Where the lead leaves our servo, something has to keep dust out and stop the wires chafing on a metal edge. Measure from the outside of the wall, in mm.

The wall is 1.6 thick, but only 0.7 over its lowest 1, where it is cut back from the inside. It has a notch 6 wide and 3.3 high, open at the bottom, where a flat cover closes it. The lead is flat, three cores side by side, 3.9×1.3 in all, and passes through the middle of the notch. Inside, a circuit board begins 4.6 behind the wall's outer face, and a metal clip 1.3 long, crimped on the lead, has to fit between it and your part; a tug on the lead pulls that clip against you. Outside there is 10 free. The lead gets bent by hand, and there may be a trace of grease. We'll use 20,000 a year.

Sealing, bending and holding all ask for something soft, and NBR stands the grease. The part is compression moulded in two halves round a sliding blade, which forms the slot for the lead.

The neck is 6.3 x 3.6 mm when free, so the notch and the cover squeeze it by 0.3 mm each way. The slot is 3.7 x 1.1 mm and grips the lead by 0.2 mm.

Flanges 7.6 mm wide and 1 mm thick stand 0.8 mm past the notch on each side. The inner one spreads the clip's pull over the wall on both sides of the notch, except along the lowest 1 mm, where the wall is cut back out of its reach. It ends 2.9 mm behind the outer face, which leaves 1.7 mm before the board for the 1.3 mm clip.

Outside, a boot 3.2 mm long tapers at 4 degrees and keeps a bend away from the wall's edge. The whole stands out 4.2 mm.

CAD program (build123d, mm):

```python
"""Grommet. Drawn free: the case squeezes it, and it grips the lead. Its origin lies on the lead's axis, in the wall's outer face, and +X points out of the case."""

from build123d import *

BOTTOM_H = 2.8
MIDDLE_Z = BOTTOM_H
LEAD_IN = 0.3
REBATE_H = 1
MIDDLE_WALL = 1.6
BOARD_TOP_Z = MIDDLE_Z + REBATE_H
CORE_D = 1.3
LEAD_Z = BOARD_TOP_Z + CORE_D / 2
NOTCH_W, NOTCH_H = 6, 2 * (LEAD_Z - MIDDLE_Z)
GROMMET_SQUEEZE, LEAD_GRIP, FLANGE_W, FLANGE_T, BOOT_L, BOOT_DRAFT = 0.3, 0.2, 7.6, 1, 3.2, 4


def lead_slot(x):
    with BuildSketch(Plane.YZ.offset(x)) as slot:
        SlotOverall(3 * CORE_D - LEAD_GRIP, CORE_D - LEAD_GRIP)
    return slot.sketch


height = NOTCH_H + GROMMET_SQUEEZE
inner_face = -MIDDLE_WALL - LEAD_IN
with BuildPart() as grommet:
    with Locations((inner_face, 0, 0)):
        Box(FLANGE_T, FLANGE_W, height, align=(Align.MAX, Align.CENTER, Align.CENTER))
        Box(-inner_face, NOTCH_W + GROMMET_SQUEEZE, height, align=(Align.MIN, Align.CENTER, Align.CENTER))
    Box(FLANGE_T, FLANGE_W, height, align=(Align.MIN, Align.CENTER, Align.CENTER))
    with BuildSketch(Plane.YZ.offset(FLANGE_T)):
        RectangleRounded(NOTCH_W, NOTCH_H, FLANGE_T)
    extrude(amount=BOOT_L, taper=BOOT_DRAFT)
    extrude(lead_slot(0), FLANGE_T + BOOT_L, both=True, mode=Mode.SUBTRACT)

result = grommet.part
```
